Housing for the power controls of a steam humidifier, standing on the tank's hot cover. Origin: centre of the cover's top; x right, y back, z up (mm).

- Fixing: four M6 studs, 224 × 182 apart, centred at (39.5, −37). Their heads hold the box at z = 4.
- It must enclose live terminals on the cover, up to 38 high, between x −50 and 130, y −90 and 35.
- Inside hang a contactor 70 high, a transformer and fuses, 1.5 kg together.
- Right wall: a heat sink on four M4 screws, 76 × 120 apart; its 45 × 58 relay reaches inside. Also a 1/2 in conduit fitting (22.2 hole).
- Left wall: a circuit-board housing on four M4 studs, 50 × 146 apart, with two 15.9 wire bushings.
- A steam pipe, 38 in diameter, rises at (−114, 88).
- Service is from the front, which a separate vented panel closes: it drops over an M3 pin in each side wall, and one M3 screw holds it to the roof.
- Finger-proof; the top may reach z = 187.
- 600 a year.

The terminals come up from below and service is from the front, so the box has neither floor nor front: a roof, two sides and a back, folded from one sheet. Each side turns in 18 mm at the bottom as a flange for the M6 studs. The gap of 4 mm beneath keeps fingers out, and the panel does so in front.

It measures 245 × 204 × 182 mm. In height, terminals of 38 and a contactor of 70 leave about 77 mm between them for wires. In plan it surrounds the terminals and stays clear of the steam pipe.

Galvanised sheet of 1.2 mm needs no paint indoors. It is turret punched, folded at one radius and left open at the relieved corners. The heavy units hang from pressed-in studs in the roof, so their fixings leave no screw heads outside.

The right wall has a 48 × 61 mm window, through which the relay is mounted on its sink. Sixty-eight 5.6 mm vents in the left wall let out heat from the cover.

CAD program (CadQuery, mm):

```python
"""Control box. Here z runs from the underside of the tank's feet, so the cover's top, the brief's z = 0, is at z = 238."""

import cadquery as cq

TG, BEND_R, CORNER_GAP = 1.2, 2, 0.15
CLEAR = {3: 3.4, 4: 4.5, 5: 5.5, 6: 6.6}
CLINCH = {3: (4.2, 6.3, 1.5), 4: (5.4, 7.9, 2)}  # shank, body, height
COVER_Z = 238
BOX_AT, BOX_W, BOX_D, BOX_TOP = (39.5, -37), 245, 204, 424
BOX_FLANGE, BOX_STUDS, STUD_HEAD = 18, (224, 182), 4
BOX_H, ROOF_Z = BOX_TOP - COVER_Z - STUD_HEAD, BOX_TOP - TG
BOX_LEFT, BOX_RIGHT, BOX_FRONT = BOX_AT[0] - BOX_W / 2, BOX_AT[0] + BOX_W / 2, BOX_AT[1] - BOX_D / 2
PANEL_PIN_Y, PANEL_PIN_Z = BOX_FRONT + 5.5, 250
VENT_D, VENT_PITCH = 5.6, 9.5
SIDE_VENTS = (4, 17)
SIDE_VENT_AT = (40, 332)
CONTACTOR_AT, CONTACTOR_HOLES = (-14.5, -56), (71, 60)
TRANSFORMER_AT, TRANSFORMER_HOLES = (78.5, 18.5), 83
FUSES_AT = (63.5, -86)
FUSES_HOLES = 33
CONTROL_FUSE_AT = (122.5, -86)
CONTROL_FUSE_HOLES = 19
BOX_EARTH = (-13, -117)
SPARE_HOLE = (41.5, 57.5)
PRIMARY_AT = (70, 310)  # the transformer's own fuses, on the back wall
CONDUIT_HOLE = 22.2  # for 1/2 in conduit fittings
GROMMET_YS = (-52, -98)
GROMMET_Z = 272
GROMMET_HOLE = 15.9
SINK_AT = (-36, 334)
SINK_HOLES = (76, 120)
WINDOW = (48, 61)
HOUSING_AT = (-52, 333.5)
BASE_STUDS = (50, 146)
CONNECTOR_AT = (-114, 361)
UP = (True, True, False)


def grid(dx, dy, nx=2, ny=2, at=(0, 0)):
    return [(at[0] + dx * (i - (nx - 1) / 2), at[1] + dy * (j - (ny - 1) / 2)) for i in range(nx) for j in range(ny)]


LEFT = cq.Workplane("YZ", origin=(BOX_LEFT, 0, 0))
RIGHT = cq.Workplane("YZ", origin=(BOX_RIGHT, 0, 0))
ROOF = cq.Workplane("XY", origin=(0, 0, ROOF_Z))
BACK = cq.Workplane("XZ", origin=(0, BOX_FRONT + BOX_D - TG, 0))
COVER_STUDS = grid(*BOX_STUDS, at=BOX_AT)
ROOF_STUDS = [*grid(*CONTACTOR_HOLES, at=CONTACTOR_AT), *grid(TRANSFORMER_HOLES, 0, 2, 1, TRANSFORMER_AT),
              *grid(FUSES_HOLES, 0, 2, 1, FUSES_AT), *grid(CONTROL_FUSE_HOLES, 0, 2, 1, CONTROL_FUSE_AT)]
WALL_STUDS = grid(FUSES_HOLES, 0, 2, 1, PRIMARY_AT)
PANEL_PIN = (PANEL_PIN_Y, PANEL_PIN_Z)
GROMMETS = [(y, GROMMET_Z) for y in GROMMET_YS]


def tray(w, h, depth):
    """Galvanised sheet on z = 0 with four walls folded up; the corners are relieved and left unwelded."""
    outer, inner = (
        cq.Workplane("XY", origin=(0, 0, inset))
        .box(w - 2 * inset, h - 2 * inset, depth, centered=UP)
        .faces("<Z").edges().fillet(BEND_R + TG - inset)
        for inset in (0, TG)
    )
    relief = 2 * (BEND_R + TG)
    gap = 2 * (TG + CORNER_GAP)
    return (
        outer.cut(inner)
        .cut(cq.Workplane("XY").rarray(w, h, 2, 2).box(relief, relief, relief))
        .cut(cq.Workplane("XY").rarray(w, h, 2, 2).box(gap, gap, depth, centered=UP))
    )


def pierce(wall, d, places, t=TG):
    """Holes through one wall at each place."""
    return wall.pushPoints(places).circle(d / 2).extrude(t + 0.5, both=True)


bottom = BOX_TOP - BOX_H
z = bottom + TG / 2
length = BOX_D - TG - CORNER_GAP
bend = BEND_R + TG

box = (
    tray(BOX_W, BOX_D + BOX_FLANGE, BOX_H)
    .rotate((0, 0, 0), (1, 0, 0), 180)
    .translate((BOX_AT[0], BOX_AT[1] - BOX_FLANGE / 2, BOX_TOP))
)
box = box.cut(
    cq.Workplane("XY", origin=(BOX_AT[0], BOX_FRONT - BOX_FLANGE, bottom - 1))
    .box(BOX_W + 2, 2 * BOX_FLANGE, BOX_H + 2, centered=UP)
    .translate((0, 0, 0))
    .intersect(
        cq.Workplane("XY", origin=(BOX_AT[0], BOX_FRONT - BOX_FLANGE, bottom - 1))
        .box(BOX_W + 2, 2 * BOX_FLANGE, BOX_H + 2, centered=UP)
    )
) if False else box.cut(
    cq.Workplane("XY", origin=(BOX_AT[0], BOX_FRONT - BOX_FLANGE, bottom - 1))
    .box(BOX_W + 2, 2 * BOX_FLANGE, BOX_H + 2, centered=UP)
)
box = box.cut(
    cq.Workplane("XY", origin=(BOX_AT[0], BOX_FRONT + length / 2, z)).box(BOX_W, length, 2 * BOX_FLANGE)
)

flange = (
    cq.Workplane("XZ", origin=(0, BOX_FRONT, 0))
    .moveTo(BOX_RIGHT, z + BOX_FLANGE)
    .lineTo(BOX_RIGHT, bottom + bend)
    .tangentArcPoint((BOX_RIGHT - bend, bottom), relative=False)
    .lineTo(BOX_RIGHT - BOX_FLANGE, bottom)
    .lineTo(BOX_RIGHT - BOX_FLANGE, bottom + TG)
    .lineTo(BOX_RIGHT - bend, bottom + TG)
    .tangentArcPoint((BOX_RIGHT - TG, bottom + bend), relative=False)
    .lineTo(BOX_RIGHT - TG, z + BOX_FLANGE)
    .close()
    .extrude(-length)
)
box = box.union(flange).union(flange.mirror("YZ", (BOX_AT[0], 0, 0)))

box = (
    box.cut(pierce(cq.Workplane("XY", origin=(0, 0, z)), CLEAR[6], COVER_STUDS))
    .cut(pierce(ROOF, 4, [*ROOF_STUDS, BOX_EARTH]))
    .cut(pierce(LEFT, 4, grid(*BASE_STUDS, at=HOUSING_AT)))
    .cut(pierce(BACK, 4, WALL_STUDS))
    .cut(pierce(ROOF, 3, [SPARE_HOLE]))
    .cut(pierce(LEFT, 3, [PANEL_PIN]))
    .cut(pierce(RIGHT, 3, [PANEL_PIN]))
    .cut(pierce(ROOF, CLINCH[3][0], [(BOX_AT[0], PANEL_PIN_Y)]))
    .cut(pierce(LEFT, VENT_D, grid(VENT_PITCH, VENT_PITCH, *SIDE_VENTS, SIDE_VENT_AT)))
    .cut(pierce(LEFT, GROMMET_HOLE, GROMMETS))
    .cut(pierce(RIGHT, CONDUIT_HOLE, [CONNECTOR_AT]))
    .cut(pierce(RIGHT, CLEAR[4], grid(*SINK_HOLES, at=SINK_AT)))
    .cut(RIGHT.center(*SINK_AT).rect(*WINDOW).extrude(2 * TG, both=True))  # for the relay
)

result = box
```
